- Carries the small LCD of a hand-held lab instrument and lights it evenly from behind, for use in a dim hood. 10,000 a year.
- Datum: centre of the tray's back, z = 0, x along the display.
- Glass: 30 x 18 x 2.8 mm. An 18-way ribbon of 1 mm pitch leaves the back of its long edge, centred on x = 3.
- Light: a single LED, 2 x 3 x 4 mm, lying along x at the front end (-x) and shining toward the display.
- Housing ribs leave 33.2 x 21.2 mm. They support the back at z = 0 and stop the glass at z = 4.4. At the front end there is a 12 mm gap between them.

One LED at the end has to light the whole glass, so the tray itself becomes the light guide. I mould it in opal polycarbonate, which scatters the light on its way through the floor.

The floor is 1.5 mm thick. With 2.8 mm of glass on it the stack reaches z = 4.3, just under the ribs' 4.4. The rim ends at 3.5, so the ribs hold the glass itself.

A pocket of 30.2 x 18.2 mm takes the glass with 0.1 mm a side and leaves rims of 1.4 mm in a 33 x 21 mm outline.

At the front a lug, 10 mm wide, reaches out through the gap in the ribs. Its slot is 3.1 mm wide, and the LED is cemented there against the tray's end. On the long side I cut a notch 21 mm wide through rim and floor, so that the ribbon can leave the back of the glass without a sharp fold.

The part in build123d (millimetres):

```python
"""Display tray. The backlight's opal light guide, lit from the lug at its front."""

from build123d import *

DRAFT = 1
PLAY = 0.2
TRAY = (33, 21, 3.5)
GLASS = (30, 18, 2.8)
TRAY_FLOOR = 1.5
RIBBON_X = 3
LAMP = (2, 3, 4)
UP = (Align.CENTER, Align.CENTER, Align.MIN)

with BuildPart() as tray:
    with BuildSketch(Plane.XY.offset(TRAY[2]) * Rot(180, 0, 0)):
        RectangleRounded(*TRAY[:2], 0.6)
    extrude(amount=TRAY[2], taper=DRAFT)
    with Locations((-TRAY[0] / 2, 0)):
        Box(7, 10, LAMP[0], align=UP)
        Box(LAMP[2], LAMP[1] + 0.1, LAMP[0], align=(Align.MAX, Align.CENTER, Align.MIN), mode=Mode.SUBTRACT)
    with Locations((0, 0, TRAY_FLOOR)):
        Box(GLASS[0] + PLAY, GLASS[1] + PLAY, TRAY[2], align=UP, mode=Mode.SUBTRACT)
    with Locations((RIBBON_X, TRAY[1] / 2)):  # way out for the ribbon
        Box(21, 7.4, 10, mode=Mode.SUBTRACT)

result = tray.part
```
